Laboratories connect their own pump to our freeze dryer, with a hose that ends in a KF 25 flange. We need the fitting in the cabinet's left panel that takes it.

The KF 25 side follows ISO 2861: 40 mm across, a back sloping at 15°, and a 26.2 mm recess for the centring ring. Leave 20 mm clear behind it for the clamp.

Measure from the panel's outer face. A 304 plate 3 mm thick, with a 28.3 mm hole, lies on that face and will carry the fitting. The panel is 1.2 mm thick, with a 30 mm hole. Inside the cabinet, an elbow hose of 18 mm bore is pushed on and held by a clamp 9 mm wide; its bend starts 23 mm in.

The pipe from the cold pot has a 16 mm bore, which you shouldn't narrow. Pressure inside is 10 Pa or less. We build 300 machines a year.

Everything here is round about one axis, so the port is turned from 304 bar in one piece, with no joint in the vacuum passage. The same steel as the plate lets the two be welded.

The outer end has the KF 25 sizes: a 40 mm flange with a 3 mm edge and a 15° back, and a recess 2.5 mm deep. It ends 30 mm from the panel, which leaves 22 mm between its back and the plate for the clamp. The neck is 28 mm across and fits the plate's hole.

The inner end is a hose tail of 19 mm, 1 mm wider than the hose, with a barb of 20 mm near its tip. The hose clamp sits between barb and neck, so the hose can't creep off. The tail ends 22 mm in, just before the hose bends.

The bore is 16 mm, the same as the pipe, and widens to 24 mm under the flange. That leaves a 1.1 mm step at the foot of the recess.

CAD program (OpenSCAD, mm):

```openscad
// Vacuum port.

$fn = 96;

STUB_D = 19;
PORT_NECK = 28;
PORT_L = 30;

// KF 25, ISO 2861
KF_D = 40;
KF_RECESS = 26.2;
KF_DEPTH = 2.5;
KF_EDGE = 3;
KF_ANGLE = 15;

PORT_BORE = 16;
PORT_BARB = 22;

// Outline of a hose tail from its root to its tip; the hose is 1 narrower than it.
function barb(d, tip, root) = [
    [d / 2, root],
    [d / 2, tip + 5],
    [d / 2 + 0.5, tip + 5],
    [d / 2 + 0.5, tip + 4],
    [d / 2 - 0.5, tip]
];

KF_BACK = PORT_L - KF_EDGE;

PORT_OUTSIDE = concat(
    [
        [KF_D / 2, PORT_L],
        [KF_D / 2, KF_BACK],
        [PORT_NECK / 2, KF_BACK - (KF_D - PORT_NECK) / 2 * tan(KF_ANGLE)],
        [PORT_NECK / 2, -2]
    ],
    barb(STUB_D, -PORT_BARB, -2)
);

PORT_INSIDE = [
    [PORT_BORE / 2, -PORT_BARB],
    [PORT_BORE / 2, 4],
    [12, 8],
    [12, PORT_L - KF_DEPTH],
    [KF_RECESS / 2, PORT_L - KF_DEPTH],
    [KF_RECESS / 2, PORT_L]
];

profile = concat(PORT_OUTSIDE, PORT_INSIDE);

rotate_extrude()
    polygon(profile);
```
